The fixed half of a flat outrunner holds stator and bearings on the customer's frame. Heights are from the mounting face.

- Frame: four M4 on a 32 mm circle, four M3 on 30 mm, 45° apart.
- Bearings 24 × 5 mm: undersides at 2.5 and 10.5. The upper is pressed onto a stop. A wave washer, 1.2 high when fitted, pushes the lower one down while the retaining compound round it cures. A 17.5 mm spacer spins between them.
- Stator core: bore 58.5 mm, from 8.7 to 16.7, with a 1.5 × 6 mm pin half in its bore.
- Winding: down to 5.6, between radii 32 and 39.
- Spinning ring: radius 42.4 to 43.5, underside at 7.5.
- Leads: 6.5 mm wide together, leaving below 5.6 in line with an M3 hole; two turn aside near radius 36, down to 4.2.

Loads: 2.8 N m, 25 N, 36 W of heat to the frame. Dry use; 1,500 a year.

The M3 holes reach in to radius 13.5, so the bearing column is 26.5 mm across, with a wall of about 1.25 mm. The step inside it stops the upper bearing at 10.5 and the wave washer at 8.7. Its 18.2 mm bore clears the spacer by 0.35 mm a side.

The base is aluminium 7075-T6, for heat flow and for threads only 4.5 mm deep. All three seats are turned in one chucking, so they share an axis. The spokes are then milled and the piece anodised.

Twenty spokes, 1.8 mm wide, carry the seat. At 2.8 N m each takes 5.1 N over 7.1 mm, about 15 MPa at the root. They pass 1.1 mm under the winding. Five pairs leave slots 8.2 mm wide, and the leads use one, its spokes notched to 4.1 to pass two of them. A rim joins the spoke ends and stops at 7.0, 0.5 mm under the spinning ring.

The part in CadQuery (millimetres):

```python
"""Base. Mounting face, twenty spokes, guard rim, stator seat and bearing column."""

import math
import cadquery as cq

OUTER_R = 43.5
LEAD_IN = 0.3
GLUE_GAP = 0.02
TAP_MOUTH = 0.2
RIM_EDGE = 0.15  # bevel on the top outer edge of the rim
BEARING_D = 24
BEARING_W = 5
PRESS_SEAT_D = BEARING_D - 0.02  # the upper 6802's seat, N7; in the thin column it takes 0.008 at most of the 0.011 to 0.025 of play
SLIDE_SEAT_D = BEARING_D + 0.02  # the lower 6802's seat, with room for the compound
LOWER_BEARING_Z = 2.5
SPACER_Z = LOWER_BEARING_Z + BEARING_W
SPACER_L = 3
UPPER_BEARING_Z = SPACER_Z + SPACER_L
WAVE_FITTED = 1.2
STEP_Z = SPACER_Z + WAVE_FITTED
STEP_D, STEP_RELIEF = 22, 0.4  # the step touches only the upper outer ring
GUIDE_D = 18.2  # its bore keeps the loose spacer within 0.35 of the axis, where the shaft's lead-in finds it
STATOR_BORE_R = 29.25
STACK_Z, STACK_H = 8.7, 8
STACK_TOP = STACK_Z + STACK_H
KEY_D = 1.5
KEY_DEPTH = 6.5
KEY_ANGLE = 165
BASE_FLAT_R = 25
BASE_KNEE = (41.5, 3.5)
BASE_RIM_R, BASE_RIM_Z, BASE_RIM_TOP = 41.5, 5.6, 7
TOE = 0.2  # what a spoke stands proud of its rim at the outside
FLOOR_Z = 4.5
WELL_Z, WELL_R = FLOOR_Z, 36.5  # room under the coils for the crossovers
LEAD_WAY_X, LEAD_WAY_W, LEAD_WAY_Z = 35, 6, 4.1  # notch in the two spokes that the side leads cross
COLUMN_R, COLUMN_TOP = 13.25, STACK_TOP
SEAT_BORE_R, SEAT_R = 27.6, STATOR_BORE_R - GLUE_GAP
SEAT_SHOULDER_R, SHOULDER_EDGE = 30, 0.2  # stop for the core, bevelled where the crossovers pass it
RELIEF_W, RELIEF_DEPTH = 1, 0.2  # lets the core lie flat on its shoulder
BASE_PAIRS = 5  # wide pairs of spokes, with as many narrow pairs between them
BASE_SPOKE_W, WIDE_PAIR, NARROW_PAIR = 1.8, 10, 6
BASE_WINDOW_R, EXIT_WINDOW_R = 20.5, 21.5
WIDE_CORNER, NARROW_CORNER = 3.1, 2.05
BASE_EDGE = 0.2
MOUNT_HOLES = [(3, 30, 4, 0), (4, 32, 4, 45)]  # thread, bolt circle, count, first angle
CLEAR_R = OUTER_R + 4  # the windows are open to the outside, and run out to here


def turned(x, y, angle):
    c, s = math.cos(math.radians(angle)), math.sin(math.radians(angle))
    return x * c - y * s, x * s + y * c


def slot_window(start, width, corner):
    """The window between the two spokes of a pair, along +x."""
    return (
        cq.Workplane("XY")
        .box(CLEAR_R - start, width, BASE_RIM_Z, centered=(False, True, False))
        .edges("|Z and <X").fillet(corner)
        .translate((start, 0, 0))
    )


def wedge_corners(angle, first, second):
    """Apex and outer corners of the window between a flank `first` left of +x and a flank `second` right of `angle`."""
    apex_x = (second + first * math.cos(math.radians(angle))) / math.sin(math.radians(angle))
    return [(apex_x, first), (CLEAR_R, first), turned(2 * CLEAR_R, 0, angle / 2), turned(CLEAR_R, -second, angle)]


BASE_PROFILE = [
    (SLIDE_SEAT_D / 2 + LEAD_IN, 0), (BASE_FLAT_R, 0), BASE_KNEE, (OUTER_R, BASE_RIM_Z - TOE),
    (OUTER_R, BASE_RIM_TOP - RIM_EDGE), (OUTER_R - RIM_EDGE, BASE_RIM_TOP),
    (BASE_RIM_R, BASE_RIM_TOP), (BASE_RIM_R, BASE_RIM_Z - TOE), (WELL_R, WELL_Z), (SEAT_SHOULDER_R, WELL_Z),
    (SEAT_SHOULDER_R, STACK_Z - SHOULDER_EDGE), (SEAT_SHOULDER_R - SHOULDER_EDGE, STACK_Z),
    (SEAT_R - RELIEF_DEPTH, STACK_Z), (SEAT_R - RELIEF_DEPTH, STACK_Z + RELIEF_W),
    (SEAT_R, STACK_Z + RELIEF_W), (SEAT_R, STACK_TOP - LEAD_IN), (SEAT_R - LEAD_IN, STACK_TOP),
    (SEAT_BORE_R, STACK_TOP), (SEAT_BORE_R, FLOOR_Z), (COLUMN_R, FLOOR_Z), (COLUMN_R, COLUMN_TOP),
    (PRESS_SEAT_D / 2 + LEAD_IN, COLUMN_TOP), (PRESS_SEAT_D / 2, COLUMN_TOP - LEAD_IN), (PRESS_SEAT_D / 2, UPPER_BEARING_Z),
    (STEP_D / 2, UPPER_BEARING_Z), (STEP_D / 2, UPPER_BEARING_Z - STEP_RELIEF), (GUIDE_D / 2, UPPER_BEARING_Z - STEP_RELIEF),
    (GUIDE_D / 2, STEP_Z + LEAD_IN), (GUIDE_D / 2 + LEAD_IN, STEP_Z), (SLIDE_SEAT_D / 2, STEP_Z), (SLIDE_SEAT_D / 2, LEAD_IN)]
BASE_WEDGE = wedge_corners(180 / BASE_PAIRS, (WIDE_PAIR + BASE_SPOKE_W) / 2, (NARROW_PAIR + BASE_SPOKE_W) / 2)


def base_windows():
    """The window of the leads, those of a wide and of a narrow pair, and the two wedges beside a wide pair."""
    wedge = (
        cq.Workplane("XY")
        .polyline(BASE_WEDGE).close()
        .extrude(BASE_RIM_Z)
        .edges("|Z and <X").fillet(NARROW_CORNER)
    )
    return (slot_window(EXIT_WINDOW_R, WIDE_PAIR - BASE_SPOKE_W, NARROW_CORNER),
            slot_window(BASE_WINDOW_R, WIDE_PAIR - BASE_SPOKE_W, WIDE_CORNER),
            slot_window(BASE_WINDOW_R, NARROW_PAIR - BASE_SPOKE_W, NARROW_CORNER),
            wedge.union(wedge.mirror("XZ")))


def is_window_edge(edge):
    """Whether an edge outlines a window on the underside, within the knee."""
    center = edge.Center()
    if edge.BoundingBox().zmax > BASE_KNEE[1] + 0.1 or math.hypot(center.x, center.y) < COLUMN_R:
        return False
    return edge.geomType() != "CIRCLE" or edge.radius() < COLUMN_R


step = 360 / BASE_PAIRS
lead_way, wide, narrow, wedges = base_windows()
base = cq.Workplane("XZ").polyline(BASE_PROFILE).close().revolve(360, (0, 0, 0), (0, 1, 0))
for i in range(BASE_PAIRS):
    for window, angle in (
        (wide if i else lead_way, i * step),
        (narrow, (i + 0.5) * step),
        (wedges, i * step),
    ):
        base = base.cut(window.rotate((0, 0, 0), (0, 0, 1), angle))
base = base.edges().filter(is_window_edge).chamfer(BASE_EDGE)

base = base.cut(
    cq.Workplane("XY")
    .box(LEAD_WAY_W, WIDE_PAIR + 2 * BASE_SPOKE_W, BASE_RIM_Z - LEAD_WAY_Z, centered=(True, True, False))
    .translate((LEAD_WAY_X, 0, LEAD_WAY_Z))
)
for d, circle, count, first in MOUNT_HOLES:
    base = (
        base.copyWorkplane(cq.Workplane("YX"))
        .polarArray(circle / 2, first, 360, count)
        .cskHole(d, d + 2 * TAP_MOUTH, 90, FLOOR_Z)
    )
base = base.cut(
    cq.Workplane("XY", origin=(*turned(STATOR_BORE_R, 0, KEY_ANGLE), STACK_TOP - KEY_DEPTH))
    .circle(KEY_D / 2)
    .extrude(KEY_DEPTH)
)

result = base
```
